- Spacer between a reactor coil and its former, keeping a cooling duct open. Six round each coil; 10,800 a year.
- One side is bonded to the former's flat outer face. Copper foil is wound tight over the other.
- Foil and former must stand 7 mm apart.
- The coil with its end insulation is 152 mm high. Air rises along the full height by natural draught, so the bar should block little of it.
- The foil is on 400 V mains and the former sits on earthed iron: at least 6.3 mm of creepage across the bar.
- The bar must not tip over as the foil is pulled on.
- Class F heat; varnished in place.

The section is the same from end to end and the number is high, so a pultruded glass-fibre profile, sawn to 152 mm, suits it. Sawing is the only operation.

I choose an I, 7 mm high for the duct and 6 mm wide. The two flanges give flat seats for the bond and the foil, nearly as wide as the bar is high, so it stands while the coil is wound. The web between them is only 2 mm, which leaves more of the duct to the air than a solid bar would.

The I also lengthens the surface path from foil to former. It runs 2 mm down the flange, 2 in, 3 along the web, 2 out and 2 down: 11 mm, where a plain bar would give 7.

Flanges are as thick as the web, so the profile has one wall throughout.

CAD program (CadQuery, mm):

```python
"""Duct bar."""

import cadquery as cq

FOIL_H = 140
MARGIN = 6                  # insulation above and below the foil
DUCT_W = 7                  # air all round the former; it also keeps the foil out of the stray flux at the iron core's gaps
DUCT_BAR_W, DUCT_BAR_WEB = 6, 2
COIL_H = FOIL_H + 2 * MARGIN


def duct_bar_section():
    """An I, with flanges as thick as its web."""
    x, y, web = DUCT_BAR_W / 2, DUCT_W / 2, DUCT_BAR_WEB
    half = [(x, -y), (x, web - y), (web / 2, web - y), (web / 2, y - web), (x, y - web), (x, y)]
    return half + [(-u, -v) for u, v in half]


result = cq.Workplane("XY").polyline(duct_bar_section()).close().extrude(COIL_H / 2, both=True)
```
